This case holds three motors and one end of an idler shaft against a robot's forearm gears, and keeps their oil. Datum: forearm axis; places as (y, z), levels as x, in mm.

- Neck: face x 135; M5 at (−64, 102), (66, 105), (±58, −58); 6 mm dowels at (−42, −65), (50, 106).
- Motors from behind, faces at x 58: (25.4, 64.9), (−42, 0), (33, 0). Spigot 50, four M4 on 70. Each must shift by about 0.1 to set its mesh.
- Idler bearing 10 × 26 × 8 at (−18.6, 64.9), x 63 to 71; 1 kN.
- Gears to clear from x 76: diameter 78 on the idler, 74 on the forearm axis; from x 126, diameter 122 on the forearm axis. A shaft end with its clip, diameter 19, stands on the forearm axis from x 73.
- It passes a window from y −78 to 78, z −78 to 118.
- Bores within 0.03 of position.
- 1,500 a year.

Gear centres decide this part: three motors and a bearing must stand true to each other within 0.03 mm. All four bores and the dowel holes are therefore cut from the open side in one set-up.

The body is sand cast in aluminium A356 round one core. Its walls are about 6 mm and follow the gears, but thin to 3.5 mm beside the motor at y −42. That is near the least that sand casting fills, so a shifted core shows there first. The floor is 14 mm thick, from x 58 to 72, which gives the M4 motor screws 8 mm of thread and leaves 4 mm of metal behind the idler bearing's bore.

The motor bores measure 50.3 mm for 50 mm spigots. Each motor can move 0.15 mm either way before its screws are tightened, and its O-ring still seals.

The flange is about 149 × 191 mm, so it passes the window, and 11 mm thick under the screw heads.

CAD program (CadQuery, mm):

```python
"""Gear case."""

import math
import cadquery as cq

STOCK = 3  # machining stock on castings
LEAD_IN = 0.5
O_RING_LEAD_IN = (1.6, 30)  # depth and angle of the mouth of a bore that an O-ring enters
RING_FIT = 0.01  # of an inner ring on its shaft, or of a small outer ring
DRILL_POINT = 140


def polar(radius, angle, at=(0, 0)):
    return at[0] + radius * math.cos(math.radians(angle)), at[1] + radius * math.sin(math.radians(angle))


def circle_of(count, pcd, start=0, at=(0, 0)):
    return [polar(pcd / 2, start + k * 360 / count, at) for k in range(count)]


def oblong(u0, u1, v0, v1, r):
    return [(u0 + r, v0 + r, r), (u1 - r, v0 + r, r), (u1 - r, v1 - r, r), (u0 + r, v1 - r, r)]


def pad(corners, start, end, draft, edge=0):
    """An outline extruded from start back to end, narrowing by the draft, its far edge rounded."""
    corners = [(u, -v, r) for u, v, r in reversed(corners)]  # as seen from the back
    pairs = list(zip(corners, corners[1:] + corners[:1]))
    normals = [math.degrees(math.atan2(b[1] - a[1], b[0] - a[0]) - math.acos((a[2] - b[2]) / math.dist(a[:2], b[:2]))) for a, b in pairs]
    plane = cq.Plane(origin=(start, 0, 0), xDir=(0, 1, 0), normal=(-1, 0, 0))
    profile = cq.Workplane(plane).moveTo(*polar(corners[0][2], normals[-1], corners[0]))
    for k, (a, b) in enumerate(pairs):
        sweep = (normals[k] - normals[k - 1]) % 360
        profile = profile.threePointArc(polar(a[2], normals[k - 1] + sweep / 2, a), polar(a[2], normals[k], a))
        profile = profile.lineTo(*polar(b[2], normals[k], b))
    solid = profile.close().extrude(start - end, taper=draft)
    return solid.faces("<X").edges().fillet(edge) if edge else solid


def bore(body, places, points):
    """Cut a turned shape, given by (x, radius) points, at each (y, z) place."""
    tool = cq.Workplane("XY").polyline(points).close().revolve(360, (0, 0, 0), (1, 0, 0))
    for y, z in places:
        body = body.cut(tool.translate((0, y, z)))
    return body


def centres(a, b):
    return a[0] * (a[1] + b[1]) / 2


HOUSING_FRONT = 135
WRIST_MOTOR_FACE = 58
WRIST_MOTOR_BORE = 50 + 0.3  # spigot and its play, where the motor is shifted to set its mesh
WRIST_MOTOR_PCD = 70

# module and number of teeth
WHEEL_4_TEETH = (1.25, 96)
IDLER_PINION_TEETH = (1.25, 12)
IDLER_TEETH = (1, 76)
GEAR_5_TEETH = (1, 72)
GEAR_6_TEETH = (1, 54)
PINION_TEETH = (1, 12)

IDLER_AT = polar(centres(WHEEL_4_TEETH, IDLER_PINION_TEETH), 106)
MOTOR_AT = {
    4: polar(centres(IDLER_TEETH, PINION_TEETH), 0, IDLER_AT),
    5: (-centres(GEAR_5_TEETH, PINION_TEETH), 0),
    6: (centres(GEAR_6_TEETH, PINION_TEETH), 0),
}
CASE_SCREWS = [(-64, 102), (66, 105), (-58, -58), (58, -58)]
CASE_DOWELS = [(-42, -65), (50, 106)]
CASE_FLOOR, CASE_FLANGE = 72, 123
CASE_OUTLINE = [(0, 0, 71), (58, -25, 12), (58, 25, 12), (52, 89, 11), (*IDLER_AT, 51), (-62, 25, 12), (-62, -25, 12)]
CASE_ROOM = [(0, 0, 65), (50, 82, 8), (*IDLER_AT, 45), (*MOTOR_AT[5], 28.5)]

# Casting: body and flange, with the cast fillet where they meet
front = HOUSING_FRONT + STOCK
skin = pad(CASE_OUTLINE, front, WRIST_MOTOR_FACE - STOCK, 1.2, 2)
skin = skin.union(pad(oblong(-74.8, 74.8, -75, 116.5, 12), front, CASE_FLANGE, 2))
ledge = skin.faces("|X").faces("<X[1]").val()
skin = skin.newObject(ledge.innerWires()[0].Edges()).fillet(2)
case = skin.cut(pad(CASE_ROOM, front, CASE_FLOOR, 1.2, 1.5))

# Milled front and back
case = case.intersect(
    cq.Workplane("YZ", origin=(WRIST_MOTOR_FACE, 0, 0)).rect(300, 300).extrude(HOUSING_FRONT - WRIST_MOTOR_FACE)
)

# Relief in the middle of the floor
case = case.cut(cq.Workplane("YZ", origin=(CASE_FLOOR - 1, 0, 0)).circle(14).extrude(4))

# Idler bearing seat
r = (26 - RING_FIT) / 2
case = bore(case, [IDLER_AT], [
    (CASE_FLOOR, 0), (CASE_FLOOR, r + LEAD_IN), (CASE_FLOOR - LEAD_IN, r), (CASE_FLOOR - 9, r),
    (CASE_FLOOR - 9, 10), (CASE_FLOOR - 10, 10), (CASE_FLOOR - 10, 0),
])

# Motor bores, with an O-ring mouth at the back
r = WRIST_MOTOR_BORE / 2
top, angle = O_RING_LEAD_IN
case = bore(case, MOTOR_AT.values(), [
    (WRIST_MOTOR_FACE, 0), (WRIST_MOTOR_FACE, r + top * math.tan(math.radians(angle))), (WRIST_MOTOR_FACE + top, r),
    (CASE_FLOOR - LEAD_IN, r), (CASE_FLOOR, r + LEAD_IN), (CASE_FLOOR + 2, r + LEAD_IN), (CASE_FLOOR + 2, 0),
])

# M4 tapped holes for the motors
core, depth, deep = 3.3 / 2, 8, 8 + 2.5 * 0.7
motor_points = [p for at in MOTOR_AT.values() for p in circle_of(4, WRIST_MOTOR_PCD, 45, at)]
case = bore(case, motor_points, [
    (WRIST_MOTOR_FACE, 0), (WRIST_MOTOR_FACE, 2), (WRIST_MOTOR_FACE + depth, 2), (WRIST_MOTOR_FACE + depth, core),
    (WRIST_MOTOR_FACE + deep, core), (WRIST_MOTOR_FACE + deep + core / math.tan(math.radians(DRILL_POINT / 2)), 0),
])

# M5 bolt holes, counterbored from the back of the flange
seat = CASE_FLANGE + 1
case = bore(case, CASE_SCREWS, [
    (seat - 3, 0), (seat - 3, 10 / 2), (seat, 10 / 2), (seat, 5.5 / 2), (HOUSING_FRONT, 5.5 / 2), (HOUSING_FRONT, 0),
])

# A reamed hole for the first of two dowels, and a short slot toward it for the second
case = bore(case, CASE_DOWELS[:1], [
    (HOUSING_FRONT, 0), (HOUSING_FRONT, 3.3), (HOUSING_FRONT - 0.3, 3), (HOUSING_FRONT - 13, 3), (HOUSING_FRONT - 13, 0),
])
first, second = CASE_DOWELS
toward = math.degrees(math.atan2(second[1] - first[1], second[0] - first[0]))
width = 6 + 0.02
case = case.cut(
    cq.Workplane("YZ", origin=(HOUSING_FRONT - 9, 0, 0)).center(*second).slot2D(1 + width, width, toward).extrude(9)
)

result = case
```
